We need the lid of a server power supply that slides into a bay. Datum: x from the middle, y from the front face, z from the underside, in mm.

- Base walls: inner faces at x ±37.2 up to y 66. Behind y 67 and above z 30 their outer faces are at −37.0 and +37.2, their tops at z 37; they are 0.8 thick.
- The left wall has L-slots at y 90, 145, 200, 255 and 310, 3.2 high, centred at z 33.6, entered from above 4 further back.
- M3 threads: under z 39.6 at (−33, 50) and (−10.5, 5); in the right wall at y 100, 190 and 317, z 33.6.
- A fan fills x −4.5 to 35.5, back to y 28.8, up to z 40.2.
- Bay: 76.6 wide, 41 high to y 66, 39.3 beyond. Its connector starts behind y 326 and reaches z 9.

Air enters at the rear, 5 l/s. No 12 mm finger may get in. 100,000 a year.

The lid must close the case, let air in and add nothing to the bay's section. At this volume it is 0.8 mm galvanised steel from a progressive die.

The front lies between the walls with 0.1 mm each side, its top at 40.4. It steps down to 38.8 between y 62 and 65, ahead of the bay's own step. Over the fan there is no room for sheet, so that corner is cut out to y 30.

From y 68 skirts lie over the stepped-in walls, 76 mm across. Five hooks, 3 mm wide, are lanced from the left skirt and slide forward behind the wall; that side needs no screws. The five screw holes are countersunk at 120°, only 0.5 deep, so that the sheet keeps a land under the head.

The rear face stops at z 10, above the connector. Its 14 slots of 3.2 x 25 give 1,120 mm², so air enters at 4.5 m/s and a finger doesn't.

The model, in CadQuery:

```python
"""Cover."""

import math
import cadquery as cq

W, LENGTH, H_FRONT, H_REAR = 76, 325, 40.4, 38.8
T, R = 0.8, 0.8  # sheet and inside bend radius
RELIEF, PLAY = 1, 0.1
OUT, IN = W / 2, W / 2 - T  # outer and inner face of a wall
STEP_Y, STEP_RUN = 62, 3  # the cover steps down here
SKIRT_Y = 68
SKIRT_Z = 30
SKIRT_PLAY = 0.2
SEAM_Z, SIDE_SCREWS = 33.6, (100, 190, 317)
HOOKS = range(90, 311, 55)
HOOK_W = 3
HOOK_L = 7.5
HOOK_H = 2 * T + SKIRT_PLAY + PLAY
TOP_SCREWS = ((-33, 50), (-10.5, 5))
SLOTS, SLOT_PITCH, SLOT_W, SLOT_TOP, SLOT_Z, GRILLE_Z = 14, 5, 3.2, 3.5, 13, 10
SCREW_HOLE = 3.3
SCREW_HEAD = 5
CONE = 120
FILM_X = -5
FILM_Y = 30


def bent(*points, r=R):
    """Section of bent sheet along a centre line."""
    line = [cq.Vector(*point) for point in points]
    normals = [cq.Vector(a.y - b.y, b.x - a.x).normalized() for a, b in zip(line, line[1:])]
    corners = list(zip([normals[0], *normals], [*normals, normals[-1]]))
    left, right = [
        [p + (a + b) * (side * T / 2 / (1 + a.dot(b))) for p, (a, b) in zip(line, corners)]
        for side in (1, -1)
    ]
    section = cq.Sketch().polygon([*right, *reversed(left), right[0]])
    for k, (a, b) in enumerate(corners[1:-1], 1):
        turn = a.cross(b).z
        for corner, inside in ((left[k], turn > 0), (right[k], turn < 0)):
            nearest = cq.selectors.NearestToPointSelector(corner.toTuple())
            section = section.vertices(nearest).fillet(r if inside else r + T).reset()
    return section


def patch(us, vs, r):
    """Rectangle between two pairs of limits."""
    return (
        cq.Sketch()
        .push([(sum(us) / 2, sum(vs) / 2)])
        .rect(abs(us[1] - us[0]), abs(vs[1] - vs[0]))
        .reset()
        .vertices()
        .fillet(r)
        .reset()
    )


def slots(length):
    """Row of rounded slots."""
    return (
        cq.Sketch()
        .rarray(SLOT_PITCH, SLOT_PITCH, SLOTS, 1)
        .rect(SLOT_W, length)
        .reset()
        .vertices()
        .fillet(1)
        .reset()
    )


mid, low = OUT - T / 2, H_REAR - T / 2
edge, rear = IN - T - 2 * PLAY, LENGTH - T - R - 0.4

cover = (
    cq.Workplane("YZ")
    .placeSketch(
        bent(
            (0, H_FRONT - T / 2),
            (STEP_Y, H_FRONT - T / 2),
            (STEP_Y + STEP_RUN, low),
            (LENGTH - T / 2, low),
            (LENGTH - T / 2, GRILLE_Z),
        )
    )
    .extrude(IN - PLAY, both=True)
)

# fan cut-out, and reliefs beside the skirts
cover = cover.cut(
    cq.Workplane("XY")
    .placeSketch(
        patch((FILM_X, W), (-1, FILM_Y), 0.5),
        *[patch((side * (edge - 0.4), side * W), (SKIRT_Y - RELIEF, LENGTH + 1), 0.4) for side in (-1, 1)],
    )
    .extrude(H_FRONT)
)

cover = cover.union(
    cq.Workplane("XZ", origin=(0, rear, 0))
    .placeSketch(bent((-mid, SKIRT_Z), (-mid, low), (mid, low), (mid, SKIRT_Z)))
    .extrude(rear - SKIRT_Y)
)

# the slots run over the rear edge and down the grille
cover = cover.cut(
    cq.Workplane("XY", origin=(0, LENGTH, H_REAR))
    .placeSketch(slots(2 * SLOT_TOP))
    .extrude(-2 * (T + R))
)
cover = cover.cut(
    cq.Workplane("XZ", origin=(0, LENGTH, (SLOT_Z + H_REAR - T) / 2))
    .placeSketch(slots(H_REAR - T - SLOT_Z))
    .extrude(T)
)

# countersunk screws in the top and in one wall
cover = (
    cover.copyWorkplane(cq.Workplane("XY", origin=(0, 0, H_FRONT)))
    .pushPoints(TOP_SCREWS)
    .cskHole(SCREW_HOLE, SCREW_HEAD, CONE, depth=2 * T)
    .copyWorkplane(cq.Workplane("YZ", origin=(OUT, 0, 0)))
    .pushPoints([(y, SEAM_Z) for y in SIDE_SCREWS])
    .cskHole(SCREW_HOLE, SCREW_HEAD, CONE, depth=2 * T)
)

# hooks, bent inward out of the other wall
cover = cover.cut(
    cq.Workplane("YZ", origin=(-OUT, 0, 0))
    .pushPoints([(y + (T - HOOK_L) / 2, SEAM_Z) for y in HOOKS])
    .rect(HOOK_L + T, HOOK_W)
    .extrude(T)
)
hook = (
    cq.Workplane("XY", origin=(0, 0, SEAM_Z))
    .placeSketch(
        bent(
            (-mid, T),
            (-mid, 0),
            (HOOK_H - mid, -HOOK_H),
            (HOOK_H - mid, -HOOK_L + HOOK_H * (math.sqrt(2) - 1)),
            r=PLAY,
        )
    )
    .extrude(HOOK_W / 2, both=True)
)
for y in HOOKS:
    cover = cover.union(hook.translate((0, y, 0)))

result = cover
```
